- Joins two grippers to a robot's flange. Datum: flange face and axis; x forward, z up.
- Flange ISO 9409-1-40-4-M6: 50 mm outside, four M6 on 40 mm, 6 mm dowel at y = 20.
- Gripper faces at z = −60 and 32, centred on x = 14: each four M5 on 36 x 32 mm and a 16 mm pilot; the upper turned 90°.
- Rotary union, 26 mm across, on the axis, its head on the front at x = 38; two M3 on 39 mm.
- Air at 6 bar enters at y = −37, at (x, z) = (23, 24), (12, 24), (23, −24), (23, −48). It leaves by M5 ports in front, at y = 28, z = 24, 0, −24, −48.
- M4 threads: coupling at y = −37, (8, −40), (8, 16); guard at y = 37, (−3, −46), (13, −46).
- Billet: 5.1 kg at z = −209, up to 2 g.
- Gauge pin, 3 mm, along x at y = 0, z = −32: put in from the front, it enters the wrist behind the block and zeroes the last axis.
- Coolant. 400 a year.

Every face of this piece carries something, and air has to cross it. A solid block does both: 48 x 74 x 92 mm of 6061, milled from all sides. It is light at the end of the arm and needs no loose tubes inside.

The back has a 50 mm recess, 10 mm deep, that centres on the flange. Four M6 screws sit in deep counterbores and clamp 20 mm. The billet's pull at 2 g is 21 N m, or about 370 N on each of two screws, which is little.

The union goes into a 26 mm bore right through. Air crosses from side to side in 6 mm drillings. They are 67 mm deep, which a 3 mm drill could hardly hold straight; the shorter runs are 3 mm.

The port at z = 0 can't be reached straight across, since the union is in the way. Its air crosses above, at z = 24, and comes down a drilling from the top that a screw closes. The block is tumbled and painted.

The model, in build123d:

```python
"""Gripper adapter."""

from collections import namedtuple
from functools import cache
from build123d import *

X, Y, Z = Vector(1, 0, 0), Vector(0, 1, 0), Vector(0, 0, 1)
LEAD = 0.5
PITCH = {3: 0.5, 4: 0.7, 5: 0.8, 6: 1, 8: 1.25, 10: 1.5, 12: 1.5, 16: 1.5, 32: 1.5}
CLEAR = {3: 3.4, 4: 4.5, 5: 5.5, 6: 6.6, 8: 9, 10: 11, 16: 18}
SINK = {3: 6.5, 4: 8, 5: 10, 6: 11, 8: 15, 10: 18}
PILOT = 3
Wave = namedtuple("Wave", "od flange pcd screw count body depth out out_z out_pcd out_screw out_count zero pin")
REDUCER_6 = Wave(72, 16, 64, 3, 8, 56, 19, 48, 18, 37, 4, 6, 270, 20)
FLANGE_D = 50
FLANGE_PCD = 40
DOWEL = 6
ADAPTER_X, ADAPTER_Y, ADAPTER_Z = (-10, 38), 37, (-60, 32)
GRIPPER_X = 14
GRIPPER_SCREWS = (36, 32)
GUARD, GUARD_AT, GUARD_BAR, GUARD_SCREWS = (80, 96, 6), (18, -4), 10, [-3, 13]
AIR_Y, AIR_BORE, AIR_WAYS = 28, 3, [(23, 24), (12, 24), (23, -24), (23, -48)]  # y of the ports, bore of the shorter runs, and x and z of the drillings across, which are twice as wide
AIR_PORTS = [(24, 80), (0, 124), (-24, 180), (-48, 180)]  # z and turn of their throttles; a plugged drilling leads the second round the union
COUPLING_SCREWS = [(8, -40), (8, 16)]
UNION_D = 26
UNION_EARS = (39, 3)


def at(x, y, z, way=Z):
    """A place whose own z points along way."""
    return Location(Plane((x, y, z), x_dir=Y if abs(way.X) > 0.9 else X, z_dir=way))


def lift(places, by):
    return [place * Pos(0, 0, by) for place in places]


def over(place):
    return place * Rot(180, 0, 0)


def circle_of(place, pcd, count, start=0):
    return [place * Rot(0, 0, start + 360 * k / count) * Pos(pcd / 2, 0) for k in range(count)]


def corners_of(place, size):
    return [place * Pos(u * size[0] / 2, v * size[1] / 2) for u, v in ((1, 1), (-1, 1), (-1, -1), (1, -1))]


def rod(d, z0, z1):
    return Solid.make_cylinder(d / 2, z1 - z0, Plane((0, 0, z0)))


def half_section(points):
    """The face (radius, z) that is revolved into a round piece."""
    return Face(Wire.make_polygon([(r, 0, z) for r, z in points]))


def remove(shape, places=(Location(),)):
    add([place * shape for place in places], mode=Mode.SUBTRACT)


def note(part, kind, places, **sizes):
    part.cuts = [*getattr(part, "cuts", []), dict(kind=kind, places=places, **sizes)]


def machined(part):
    part.part.cuts = part.cuts
    return part.part


def bore(part, place, d, depth, cast=0, lead=LEAD, above=0, fit=False):
    """A round seat with a flat floor; cast is the hole that is there already, above what may stand over its mouth; a fit is H7."""
    mouth = [(d / 2, -lead), (d / 2 + lead, 0)] if lead else [(d / 2, above)]
    remove(Solid.revolve(half_section([(0, -depth), (d / 2, -depth), *mouth, (0, above)]), 360, Axis.Z), [place])
    note(part, "bore", [place], d=d, depth=depth, cast=cast, lead=lead, above=above, fit=fit)


def reamer_drill(d):
    return round(d - (0.2 if d <= 13 else 0.5), 1)


def drill(part, places, d, depth, reamed=False):
    remove(rod(d, -depth, 1) + rod(reamer_drill(d), -depth - 1, 0) if reamed else rod(d, -depth, 1), places)
    note(part, "ream" if reamed else "drill", places, d=d, depth=depth)


def counterbore(part, seats, d, high):
    """A flat seat for a head at each place, open so high above it."""
    remove(rod(d, 0, high + 1), seats)
    note(part, "counterbore", lift(seats, high), d=d, depth=high)


def tap(part, places, d, depth, through=False):
    """A metric thread; in a blind hole the core drill goes three pitches deeper."""
    depth, core = depth + 2 * PITCH[d] * through, round(d - PITCH[d] + 0.01, 1)
    remove(rod(d, -depth, 1) + rod(core, -depth - 3 * PITCH[d], 0), places)
    note(part, "tap", places, d=d, depth=depth, core=core)


def at_angles(place, pcd, angles):
    return [place * Rot(0, 0, angle) * Pos(pcd / 2, 0) for angle in angles]


def zero_hole(unit, place=Location()):
    """Each axis is zeroed by a gauge pin, which passes from one link into the other at 0 degrees only."""
    return at_angles(place, unit.pcd, [unit.zero])


ADAPTER_THREADS = [at(4, ADAPTER_Y, z, Y) for z in (12, -20)]
GRIPPER_SEATS = [at(GRIPPER_X, 0, ADAPTER_Z[0], -Z), at(GRIPPER_X, 0, ADAPTER_Z[1]) * Rot(0, 0, -90)]
THROTTLES = [at(ADAPTER_X[1], AIR_Y, z, X) * Rot(0, 0, turn) for z, turn in AIR_PORTS]
AIR_PLUG, UNION_SEAT = at(AIR_WAYS[1][0], AIR_Y, ADAPTER_Z[1]), at(ADAPTER_X[1], 0, 0, X)
UNION_HOLES = circle_of(Location(), UNION_EARS[0], 2, 90)
COUPLING_SEAT = at(0, -ADAPTER_Y, 0, -Y)
GUARD_HOLES = [at(x, ADAPTER_Y, GUARD_AT[1] - GUARD[1] / 2 + GUARD_BAR / 2 + 1, Y) for x in GUARD_SCREWS]
UP = (Align.CENTER, Align.CENTER, Align.MIN)
ADAPTER_GRIP = 20


@cache
def make_gripper_adapter():
    back = at(ADAPTER_X[0], 0, 0, -X)
    with BuildPart() as adapter:
        with Locations((sum(ADAPTER_X) / 2, 0, ADAPTER_Z[0])):
            Box(ADAPTER_X[1] - ADAPTER_X[0], 2 * ADAPTER_Y, ADAPTER_Z[1] - ADAPTER_Z[0], align=UP)
        bore(adapter, back, FLANGE_D, -ADAPTER_X[0], fit=True)  # ISO 9409-1-40-4-M6
        drill(adapter, circle_of(at(0, 0, 0, -X), FLANGE_PCD, 4, 45), CLEAR[6], ADAPTER_GRIP + 1)
        drill(adapter, [at(0, FLANGE_PCD / 2, 0, -X)], DOWEL + 0.02, 8, reamed=True)
        bore(adapter, at(0, 0, 0, -X), UNION_D, ADAPTER_X[1] + 0.5, fit=True)
        tap(adapter, [UNION_SEAT * hole for hole in UNION_HOLES], 3, 7)
        drill(adapter, [over(hole) for hole in zero_hole(REDUCER_6, at(ADAPTER_X[0], 0, 0, X))], 3, 20, reamed=True)
        drill(adapter, zero_hole(REDUCER_6, at(ADAPTER_X[1], 0, 0, X)), 4, ADAPTER_X[1] - ADAPTER_X[0] - 20)
        counterbore(adapter, circle_of(at(ADAPTER_GRIP, 0, 0, X), FLANGE_PCD, 4, 45), SINK[6], ADAPTER_X[1] - ADAPTER_GRIP)
        for seat in GRIPPER_SEATS:
            tap(adapter, corners_of(seat, GRIPPER_SCREWS), 5, 10)
            bore(adapter, seat, 16, PILOT)
        tap(adapter, GUARD_HOLES, 4, 9)
        tap(adapter, THROTTLES, 5, 6)
        for port, (x, _) in zip(THROTTLES, AIR_WAYS):
            drill(adapter, [port], AIR_BORE, ADAPTER_X[1] - x + 2)
        drill(adapter, [COUPLING_SEAT * Pos(way) for way in AIR_WAYS], 2 * AIR_BORE, ADAPTER_Y + AIR_Y + 2)
        tap(adapter, [AIR_PLUG], 4, 6, through=True)
        drill(adapter, [AIR_PLUG], AIR_BORE, ADAPTER_Z[1] - AIR_PORTS[1][0] + 2)
        tap(adapter, ADAPTER_THREADS, 4, 10)
        tap(adapter, [COUPLING_SEAT * Pos(screw) for screw in COUPLING_SCREWS], 4, 11)
    return machined(adapter)


result = make_gripper_adapter()
```
